Purpose: gather the light of one white LED, which spreads over about 120°, into a narrow beam; 70% of it should fall within a 30° cone. One spotlight takes 31, so we need 62,000 a year.

Measured up from the LED's board, on the LED's axis:
- A holder supports the lens on a ledge at 12.5 mm, 30.4 mm in inner diameter, inside a lip of 31.2 mm bore. Below, the holder's inside narrows from 30 mm at 11.9 mm to 16.6 mm at its floor, at 1.2 mm. The floor has a 7.6 mm hole for the LED.
- A sponge sheet with 28 mm holes presses down at 14 mm.
- The front mask has a 29 mm hole, from 15 to 16.2 mm.

The LED's base may reach 95 °C in a hot hall.

One refracting surface cannot catch rays that leave at 60°, so the lens works in two ways. Rays within about 32° of the axis enter the flat top of a central hollow and are bent by a small dome at the bottom of a recess in the front. The rest enter through the hollow's side wall and are reflected forward by the curved outer cone. The beam is still to be measured.

The lens is moulded in a polished tool from a heat-resistant optical acrylic, chosen for clarity. At 95 °C it is at its limit, so the lamp must be able to dim.

The rim is 31 mm across and 1.5 mm thick; it alone bears on holder and sponge. A flat cut 0.7 mm into the rim takes the gate, so its stub stays clear of the holder's lip. The front tapers from 28 to 27.4 mm, finds its own way into the mask's hole, and ends flush with the mask. The foot stops 0.3 mm above the holder's floor.

The model, in CadQuery:

```python
"""Lens. A collimator: the cone reflects the side rays, the small dome in its middle refracts the rest. Its face tapers, to find its hole in the mask."""

import cadquery as cq

LENS_RIM_D = 31
LENS_RIM_T = 1.5
GATE_FLAT = 0.7
MASK_T = 1.21
STANDOFF_L = 15
GASKET_T = 1.5
GASKET_SQUEEZE = 0.5
GASKET_HOLES = (28, 6.2)
LENS_SEAT = STANDOFF_L - GASKET_T + GASKET_SQUEEZE - LENS_RIM_T
HOLDER_WALL = 1.2
EMITTER_ROOM_D = 7.6

rim, face, shoulder, top = LENS_RIM_D / 2, GASKET_HOLES[0] / 2, LENS_SEAT + LENS_RIM_T, STANDOFF_L + MASK_T
mouth, foot = EMITTER_ROOM_D / 2, HOLDER_WALL + 0.3
lens = (
    cq.Workplane("XZ")
    .moveTo(0, 5.5)
    .lineTo(mouth - 0.3, 5.5)
    .lineTo(mouth, foot)
    .lineTo(5.5, foot)
    .radiusArc((12.5, LENS_SEAT), -40)
    .lineTo(rim, LENS_SEAT)
    .lineTo(rim - 0.05, shoulder)
    .lineTo(face, shoulder)
    .lineTo(face - 0.3, top)
    .lineTo(5.5, top)
    .lineTo(5, 9)
    .radiusArc((0.5, 11.7), -6)
    .lineTo(0, 11.7)
    .close()
    .revolve(360, (0, 0), (0, 1))
)
gate = cq.Workplane("XY", origin=(rim - GATE_FLAT, 0, LENS_SEAT)).box(
    2 * GATE_FLAT, LENS_RIM_D, 4 * LENS_RIM_T, centered=(False, True, True)
)

result = lens.cut(gate)
```
